Design the piston for a double-acting cylinder, 50 mm bore, 8 bar, 15 mm stroke. Heights count from the cylinder's floor with the piston down.

It rests on a bush flange, 28 mm across, at 6 mm. The rod, 15.96 mm in diameter, ends at 9.5 mm and has an M8 thread for a countersunk screw with a 16 mm head; an O-ring, 10.5 x 1 mm, goes under that head. One air opening in the cylinder's wall reaches up to 2.5 mm, another starts at 21.7 mm, and no seal may cross either.

At the top of the stroke it stops at 28.45 mm, in a recess 23 mm wide. Round that recess the ceiling is at 25.95 mm. Air must reach the full area at both ends.

Use an X-ring of 2.62 mm section and a split acetal guide ring, 50 x 46.9 x 2.4 mm, which takes an estimated 3.3 kN of side load from the rod. 1,000 a year.

Pressure stresses this part little: about 1,270 N shears a 4 mm crown round its 22 mm boss, or 5 MPa. Aluminium 6061 is enough. It is turned from bar, with rod seat and ring grooves in one chucking so that they run true, then anodised.

A hollow underneath, 29 mm wide and 4.2 mm deep, lets it sink over the bush. The skirt then hangs 1.8 mm above the floor, which leaves room for air. With its boss the piston is 11.65 mm high and meets the upper stop after exactly 15 mm; the crown stays 0.95 mm under the ceiling.

A seat 3.5 mm deep centres it on the rod. The countersink takes the screw's head just below the top.

The body is 49.5 mm across, so only the rings touch the bore. The seal's groove starts 2.8 mm above the floor, clear of the lower air opening; at the top of the stroke it ends at 20.7 mm, 1 mm short of the upper one. Its 45.4 mm diameter squeezes the ring 12%. The guide ring sits above it.

The part in OpenSCAD (millimetres):

```openscad
/* Piston. The solid's heights count from its underside, 1.8 above the cylinder's floor when down.

PISTON_Z, POCKET_Z, BUSH_TOP, RECESS_Z and COVER_Z count from the housing's far face, 32 below that floor.
*/

$fn = 192;
eps = 0.01;

EDGE = 0.3;  // broken edges and the mouths of holes
PISTON_STROKE = 15;
HEIGHT = 63;
RECESS_DEPTH = 6.5;
RECESS_Z = HEIGHT - RECESS_DEPTH;
POCKET_Z = 25.5;
ROD_D = 16;
BUSH_L = 12.5;
BUSH_TOP = POCKET_Z + BUSH_L;
GASKET_T = 0.5;
GASKET_CLAMPED = 0.9 * GASKET_T;
COVER_Z = RECESS_Z + GASKET_CLAMPED;
COVER_STOP_DEPTH = 3.5;
PISTON_Z = 33.8;
PISTON_D = 49.5;
SKIRT_H = 8.2;
PISTON_BOSS_D = 22;
HOLLOW_D = 29;
PISTON_H = COVER_Z + COVER_STOP_DEPTH - PISTON_STROKE - PISTON_Z;
HOLLOW_DEPTH = BUSH_TOP - PISTON_Z;

// squeezes its ring 12%
PISTON_GROOVE_D = 45.4;
PISTON_GROOVE_W = 2.9;
PISTON_SEAL_Z = 2.45;

// for the split guide ring
BAND_GROOVE_D = 46.9;
BAND_GROOVE_W = 2.5;
BAND_Z = 5.95;

PISTON_GROOVES = [
    [PISTON_GROOVE_D, PISTON_GROOVE_W, PISTON_SEAL_Z],
    [BAND_GROOVE_D, BAND_GROOVE_W, BAND_Z]
];

// the rod's pilot, and the wall round the screw's O-ring
PISTON_SEAT = 3.5;
PISTON_HOLE_D = 12.2;

PISTON_HEAD_D = 16;
PISTON_HEAD_RIM = 0.4;
PISTON_HEAD_SUNK = 0.2;
PISTON_CSK_D = PISTON_HEAD_D + 2 * (PISTON_HEAD_RIM + PISTON_HEAD_SUNK);
PISTON_CSK_DEPTH = (PISTON_CSK_D - PISTON_HOLE_D) / 2;

seat = HOLLOW_DEPTH + PISTON_SEAT;

module section() {
    difference() {
        polygon([
            [0, 0],
            [PISTON_D / 2 - EDGE, 0],
            [PISTON_D / 2, EDGE],
            [PISTON_D / 2, SKIRT_H - EDGE],
            [PISTON_D / 2 - EDGE, SKIRT_H],
            [PISTON_BOSS_D / 2, SKIRT_H],
            [PISTON_BOSS_D / 2, PISTON_H - EDGE],
            [PISTON_BOSS_D / 2 - EDGE, PISTON_H],
            [0, PISTON_H]
        ]);

        // Grooves for seal and guide ring
        for (g = PISTON_GROOVES)
            translate([g[0] / 2, g[2] - g[1] / 2])
                square([PISTON_D, g[1]]);

        // Hollow, the rod's seat and the screw's countersink
        polygon([
            [-eps, -eps],
            [HOLLOW_D / 2, -eps],
            [HOLLOW_D / 2, HOLLOW_DEPTH],
            [ROD_D / 2 + EDGE, HOLLOW_DEPTH],
            [ROD_D / 2, HOLLOW_DEPTH + EDGE],
            [ROD_D / 2, seat],
            [PISTON_HOLE_D / 2, seat],
            [PISTON_HOLE_D / 2, PISTON_H - PISTON_CSK_DEPTH],
            [PISTON_CSK_D / 2 + eps, PISTON_H + eps],
            [-eps, PISTON_H + eps]
        ]);
    }
}

module piston() {
    rotate_extrude()
        section();
}

piston();
```
